Ring that holds and protects the window of an underwater-proof camera. Distances are from the cover's front face.

- Seat in the cover: 23.3 mm diameter, 3 mm deep, flat floor with a 15 mm hole in its middle for the lens.
- Window: glass disc 21 mm across and 1.5 mm thick, lying on that floor.
- The lens's front lies 0.7 mm behind the glass. From its centre the view must be free to 55 degrees off the axis.
- Must not project more than 3 mm, as the head swings close to other parts.
- Takes knocks from stones and pipe joints; watertight to 1 m.
- Quantity: 150 a year.

The ring has to take the knocks instead of the glass, so I turn it from 6061 and anodise it; it stands 2 mm proud and keeps the glass 3.5 mm back from its edge. That holds off pipe joints and large round stones; a round stone under about 33 mm across, or the sharp corner of a larger one, can still touch the glass, so the disc has to be chemically strengthened.

Its spigot, 22.8 mm across and 3 mm long, enters the seat with 0.25 mm all round for glue. The glass sits in a 21.2 mm counterbore in the spigot's end, 1.5 mm deep like the glass, so a shoulder traps it against the seat's floor. It is glued in all round, in the 0.1 mm between its edge and the counterbore; otherwise water would pass round it and through the floor's hole into the camera. A 26 mm flange covers the joint, with a chamfered outer edge.

The bore is a balance between holding the glass and seeing past the ring. At 18.5 mm the shoulder overlaps the disc by 1.25 mm. The last millimetre flares to 20.5 mm, which opens the view from 58 to about 61 degrees off the axis.

The part in FreeCAD (millimetres):

```python
"""Bezel."""

import FreeCAD as App
import Part
from FreeCAD import Vector

LEAD = 0.2  # lead-in chamfer
BEZEL_D = 26
BEZEL_BORE = 18.5
BEZEL_SEAT = (23, 3)
GLASS = (21, 1.5)

# outlines of (diameter, z)
outside = [
    (BEZEL_SEAT[0] - 0.2 - 2 * LEAD, -BEZEL_SEAT[1]),
    (BEZEL_SEAT[0] - 0.2, -BEZEL_SEAT[1] + LEAD),
    (BEZEL_SEAT[0] - 0.2, 0),
    (BEZEL_D, 0),
    (BEZEL_D, 1.2),
    (BEZEL_D - 1.6, 2),
]
inside = [
    (GLASS[0] + 0.2, -BEZEL_SEAT[1]),
    (GLASS[0] + 0.2, GLASS[1] - BEZEL_SEAT[1]),
    (BEZEL_BORE, GLASS[1] - BEZEL_SEAT[1]),
    (BEZEL_BORE, 1),
    (BEZEL_BORE + 2, 2),
]


def spin(points):
    """Revolves a closed outline of (diameter, z) about Z."""
    corners = [Vector(d / 2, 0, z) for d, z in points]
    half = Part.Face(Part.makePolygon(corners + corners[:1]))
    return half.revolve(Vector(0, 0, 0), Vector(0, 0, 1), 360)


result = spin(outside + inside[::-1])
Part.show(result)
```
